Design the rear foot of a portable drone launcher. It stands on the ground, holds up the rail's tail and passes the launch recoil to two ground stakes.

Its upper end goes into a socket 20 mm in diameter and 50 mm deep, with a drill point beyond. It must slide in and out by hand, even when dirty; a screw clamps it 9 mm above the socket's mouth. Measured along the post's axis from that mouth, the ground is 94.8 mm away. The rail is pitched 13°, and the post is square to it.

The stakes are hairpins of 8 mm wire. They hook over a pin, 8 mm in diameter and 100 mm long, that crosses the post close to the ground and stays in it. Recoil is 760 N along the rail, taken at that pin.

Sixty a year, used in soil and wet grass.

With 50.6 mm in the socket and 93.2 mm below it, the post is 143.8 mm long. It leans 13°, so it stands on the rear edge of its foot, 7 mm behind the axis, where the ground is 7 × tan 13° = 1.6 mm nearer. It is turned from 20 mm 7075 bar and anodised against wet soil.

The upper 53 mm is reduced to 19.85 mm. That 0.15 mm of play lets it slide in by hand, and the clamping screw takes it up. The step lies below the socket's mouth, so it never jams there. A 1 mm chamfer at the top finds the hole and fits the drill point.

The cross hole is 14 mm above the foot, which leaves 10 mm of metal under it and keeps the pin near the ground. It is drilled in a jig and reamed to 8 mm, so the pin is pressed in and stays. From there to the socket's mouth are 79 mm: 760 × 79 = 60 N·m, and on 19.85 mm that is 78 MPa, far below what 7075 yields at.

The foot narrows to 14 mm with a 3 mm bevel.

CAD program (CadQuery, mm):

```python
"""Tail post. z = 0 is its top."""

from math import cos, radians, sin
import cadquery as cq

RAIL_PITCH, NOSE_HEIGHT = 13, 382

BLOCK_BOTTOM = -144.9
POST_Y = -660
POST_D = 20
POST_SOCKET = 50


def floor_z(y):
    return -(NOSE_HEIGHT + y * sin(radians(RAIL_PITCH))) / cos(radians(RAIL_PITCH))


POST_TOP = BLOCK_BOTTOM + POST_SOCKET + 0.6
POST_TIP = 7
POST_PLAY = 0.15
CROSS_PIN_D = 8
CROSS_PIN_HIGH = 14
POST_LENGTH = round(POST_TOP - floor_z(POST_Y - POST_TIP), 1)
CROSS_PIN_Z = POST_TOP - POST_LENGTH + CROSS_PIN_HIGH

r, spigot, seat = POST_D / 2, (POST_D - POST_PLAY) / 2, -POST_SOCKET - 3
post = (
    cq.Workplane("XZ")
    .polyline([
        (0, -POST_LENGTH),
        (POST_TIP, -POST_LENGTH),
        (r, r - POST_TIP - POST_LENGTH),
        (r, seat - 2),
        (spigot, seat),
        (spigot, -1),
        (spigot - 1, 0),
        (0, 0),
    ])
    .close()
    .revolve(360, (0, 0), (0, 1))
)
cross_pin = (
    cq.Workplane("YZ", origin=(0, 0, CROSS_PIN_Z - POST_TOP))
    .circle(CROSS_PIN_D / 2)
    .extrude(POST_D, both=True)
)

result = post.cut(cross_pin)
```
